With the power off, a fitter presses this part down to push a solenoid's armature 0.3 mm sideways against about 1 N, with air at up to 10 bar below it; 100,000 are needed a year. Heights are from the armature's axis: the armature's face, 6 mm across with a bevelled rim, stands 1.3 mm to one side of the button's axis; the housing has a ledge at 0.9, a 4.2 mm bore from 4.25 to 6.7 and a 5 mm bore up to its top at 9.5, and below 4.25 a flat 2 mm from the button's axis backs it on the side away from the armature. A fixed 1 mm pin crosses at 7.5, parallel to the armature; a 2.5 × 1 O-ring seals at 5.6, and a return spring, 2 mm outside in 0.3 wire, stands on the ledge, 3.5 mm long at rest.

A downward push has to become a sideways one, so the foot is a cone that moves the armature 0.7 mm for each millimetre pressed. The 0.7 mm stroke gives 0.49 mm: about 0.17 of free play, 0.3 of lift and a little for the armature's slack.

Air on the 4.2 mm bore pushes up with 14 N, and the spring adds to it. A slot through the 4.8 mm head therefore runs over the cross pin, which keeps the button in. A 1.2 mm peg in the foot guides the spring and ends the push on the ledge.

The barrel is 4 mm, with a seal groove 1.3 wide on a 2.65 root. That leaves the O-ring 0.775 mm, a squeeze of 22%.

Acetal slides well and moulds in one piece. The mould parts through the axis so that the slot lies along its pull; a slide forms the foot. The gate sits on a sunk flat, clear of the bore, and tumbling removes the flash.

CAD program (OpenSCAD, mm):

```openscad
// Button.

$fn = 96;

PLAY = 0.05;
GATE_SUNK = 0.6;
GATE_FLAT = 1.4;
TOP = 9.5;
LEDGE_Z = 0.9;
BUTTON_X = 3.3;
BUTTON_D = 4.8;
BARREL_D = 4;
BUTTON_ROOT = 2.65;
BUTTON_GROOVE = 1.3;
BUTTON_SEAL_Z = 5.6;
TIP_Z = 3.6;
WELL_D = 2.2;
WELL_Z = 4.4;
PEG_D = 1.2;
PIN_D = 1;
PIN_Z = 7.5;
PUSH = 0.7;
RAMP = 0.7;
ARM_X = 2;
HEAD_FLAT = 6;
LIFT = 0.3;
PEG_Z = LEDGE_Z + PUSH;
IDLE = PUSH * RAMP - LIFT - PLAY / 2;

barrel = BARREL_D / 2;
groove = [BUTTON_SEAL_Z - BUTTON_GROOVE / 2, BUTTON_SEAL_Z + BUTTON_GROOVE / 2];
knee = HEAD_FLAT / 2 + (ARM_X + IDLE - BUTTON_X + barrel) / RAMP;

module body() {
    rotate_extrude()
        polygon([
            // a peg that guides the spring and ends the push
            [0, PEG_Z],
            [PEG_D / 2, PEG_Z],
            [PEG_D / 2, WELL_Z],
            // well for the spring
            [WELL_D / 2, WELL_Z],
            [WELL_D / 2, TIP_Z],
            // the cone at its foot lifts the armature
            [barrel - (knee - TIP_Z) * RAMP, TIP_Z],
            [barrel, knee],
            // seal groove
            [barrel, groove[0]],
            [BUTTON_ROOT / 2, groove[0]],
            [BUTTON_ROOT / 2, groove[1]],
            [barrel, groove[1]],
            // head
            [barrel, PIN_Z],
            [BUTTON_D / 2, PIN_Z],
            [BUTTON_D / 2, TOP],
            [0, TOP]
        ]);
}

// a slot for the retaining pin
module pin_slot() {
    d = PIN_D + 0.2;
    length = PIN_D + PUSH + PLAY;
    translate([0, 0, PIN_Z + (PUSH + PLAY) / 2])
        rotate([90, 0, 90])
            linear_extrude(2 * BUTTON_D, center = true)
                hull()
                    for (side = [-1, 1])
                        translate([0, side * (length - d) / 2])
                            circle(d = d);
}

difference() {
    body();
    pin_slot();
    // a flat for the gate
    translate([-BUTTON_D, GATE_FLAT, PIN_Z - GATE_SUNK])
        cube([2 * BUTTON_D, 2, TOP - PIN_Z]);
}
```
